Each running end of the extension springs in an exoskeleton's thigh cases needs a guide that keeps it in the middle of its clear tube, which has a 28 mm bore, without hiding the spring from researchers watching at the side. The guide sits on the wire's pressed sleeve, 3.45 mm in diameter and 6 mm long on the tube's axis, slides up to 71 mm over the joints' full travel in dry air, carries no more than 3 N sideways from the spring's weight, and also forms the flat end that would meet the case's end block if a wire were set too short; twenty are used a year.

A plain disc is enough, because the wire already holds the spring's end in line and only its weight has to be carried. I turn it from clear acrylic rod. Acetal would slide better but is opaque.

The disc is 27.4 mm across, so it has 0.3 mm of room all round in the tube, and 0.5 mm chamfers keep its rims from scraping. The 3.5 mm bore slips over the sleeve and leaves a thin gap for glue. At 5 mm thick it uses most of the sleeve's 6 mm and gives π x 3.45 x 5 = 54 mm² of glued area. Both faces are flat and alike, so it can go on either way round and meets the end block squarely.

The part in FreeCAD (millimetres):

```python
"""Spring slider. Centres the spring's running end, and ends its stretch on the block."""

import FreeCAD as App
import Part
from FreeCAD import Vector

LEAD_IN = 0.5
SLIDER_D = 27.4
SLIDER_T = 5
SLEEVE_D = 3.5


def turned(profile):
    """Revolves a list of (radius, z) about z."""
    points = [Vector(radius, 0, z) for radius, z in profile]
    half = Part.Face(Part.makePolygon(points + points[:1]))
    return half.revolve(Vector(0, 0, 0), Vector(0, 0, 1), 360)


r = SLIDER_D / 2
result = turned([(SLEEVE_D / 2, 0), (r - LEAD_IN, 0), (r, LEAD_IN), (r, SLIDER_T - LEAD_IN), (r - LEAD_IN, SLIDER_T), (SLEEVE_D / 2, SLIDER_T)])
Part.show(result)
```
